- Idler between a sun and a ring gear, turning on its own ball bearing.
- Datum: the gear's end face on the rotor side; lengths run toward the carrier.
- Sun: 24 teeth. Ring: 108 internal teeth, 12 mm wide from the datum. Module 1.25, 20° pressure angle, 41.25 mm from sun axis to planet axis.
- Bearing: 12 x 28 x 8 mm, from 1.5 to 9.5 mm; its outer ring turns with the gear. The gear must not creep along it.
- Rotor nose 1 mm before the datum; carrier plate at 14 mm; a fixed 16 mm collar fills the middle from 9.5 mm on.
- Each mesh carries 593 N at peak, so every tooth bends both ways.
- Up to 514 rpm, greased. Hardened steel can be ground only on round seats and bores.
- 9,000 a year, three to a set.

The centre distance fixes 42 teeth: 2 × 41.25 / 1.25 - 24. What remains is to make them last and to hold the bearing.

At the sun the contact stress is about 760 MPa before load factors, too much for soft steel over a long life. So the gear is 16MnCr5, hobbed, then case-hardened. The teeth stay as hobbed, since only the bore can be ground afterwards. They are thinned by 0.08 mm for play and for the quench's distortion.

The bore is ground to 27.98 mm, a light press on the turning outer ring. A lip 1.5 mm thick with a 24 mm opening stops the bearing on the rotor side. On the other side a groove 29.4 mm across and 1.3 mm wide takes a snap ring. Both leave the inner ring and the fixed collar free.

The rim under the teeth is still 10 mm thick at the groove, so the groove does not weaken them. Both ends are chamfered 0.4 mm.

CAD program (CadQuery, mm):

```python
"""Planet gear, drawn about its own axis. Z runs toward the carrier; the datum face lies at Z = 47.5."""

import math
import cadquery as cq

PLANET_BEARING = (12, 28, 8)
CLIP_GROOVE_W = 1.3
BEARING_PRESS = 0.02
MODULE = 1.25
PLANET_TEETH = 42
BACKLASH = 0.08
GEAR_Z0, GEAR_Z1 = 47.5, 59.5
PLANET_LIP, PLANET_LIP_D, PLANET_GROOVE_D = 1.5, 24, 29.4
PLANET_BEARING_Z = GEAR_Z0 + PLANET_LIP
CHAMFER, SEAT_FILLET = 0.4, 0.3


def polar(radius, angle):
    return radius * math.cos(math.radians(angle)), radius * math.sin(math.radians(angle))


def flank(teeth, radius, thinner):
    """Half the angle of a 20 degree involute tooth at a radius."""
    pitch = MODULE * teeth / 2
    involute = lambda angle: math.tan(angle) - angle
    base = pitch * math.cos(math.radians(20))
    return math.degrees((math.pi * MODULE / 2 - thinner) / 2 / pitch + involute(math.radians(20)) - involute(math.acos(min(base / radius, 1))))


def toothed(teeth, root, tip, thinner, z):
    """A toothed outline between two diameters, with a tooth on +X."""
    foot, middle, top = root / 2, (root + tip) / 4, tip / 2
    step = 360 / teeth
    gap, half, land = (flank(teeth, r, thinner) for r in (foot, middle, top))
    outline = cq.Workplane("XY", origin=(0, 0, z)).moveTo(*polar(foot, -gap))
    for k in range(teeth):
        a = k * step
        outline = (
            outline
            .threePointArc(polar(middle, a - half), polar(top, a - land))
            .threePointArc(polar(top, a), polar(top, a + land))
            .threePointArc(polar(middle, a + half), polar(foot, a + gap))
            .threePointArc(polar(foot, a + step / 2), polar(foot, a + step - gap))
        )
    return outline.close()


def tip_d(teeth):
    return MODULE * (teeth + 2)


def root_d(teeth):
    return MODULE * (teeth - 2.5)


PLANET_SEAT_R, PLANET_CLIP_Z = (PLANET_BEARING[1] - BEARING_PRESS) / 2, PLANET_BEARING_Z + PLANET_BEARING[2]
PLANET_TIP_R = tip_d(PLANET_TEETH) / 2

# the turned blank, its points are (radius, z)
blank = (
    cq.Workplane("XZ")
    .moveTo(PLANET_LIP_D / 2, GEAR_Z0)
    .lineTo(PLANET_TIP_R - CHAMFER, GEAR_Z0)
    .lineTo(PLANET_TIP_R, GEAR_Z0 + CHAMFER)
    .lineTo(PLANET_TIP_R, GEAR_Z1 - CHAMFER)
    .lineTo(PLANET_TIP_R - CHAMFER, GEAR_Z1)
    .lineTo(PLANET_SEAT_R + CHAMFER, GEAR_Z1)
    .lineTo(PLANET_SEAT_R, GEAR_Z1 - CHAMFER)
    .lineTo(PLANET_SEAT_R, PLANET_BEARING_Z + SEAT_FILLET)
    .tangentArcPoint((-SEAT_FILLET, -SEAT_FILLET), relative=True)
    .lineTo(PLANET_LIP_D / 2, PLANET_BEARING_Z)
    .close()
    .revolve(360, (0, 0, 0), (0, 1, 0))
)

clip_groove = (
    cq.Workplane("XY", origin=(0, 0, PLANET_CLIP_Z))
    .circle(PLANET_GROOVE_D / 2)
    .extrude(CLIP_GROOVE_W)
)

planet = (
    toothed(PLANET_TEETH, root_d(PLANET_TEETH), tip_d(PLANET_TEETH) + 0.2, BACKLASH, GEAR_Z0)
    .extrude(GEAR_Z1 - GEAR_Z0)
    .intersect(blank)
    .cut(clip_groove)
)

result = planet
```
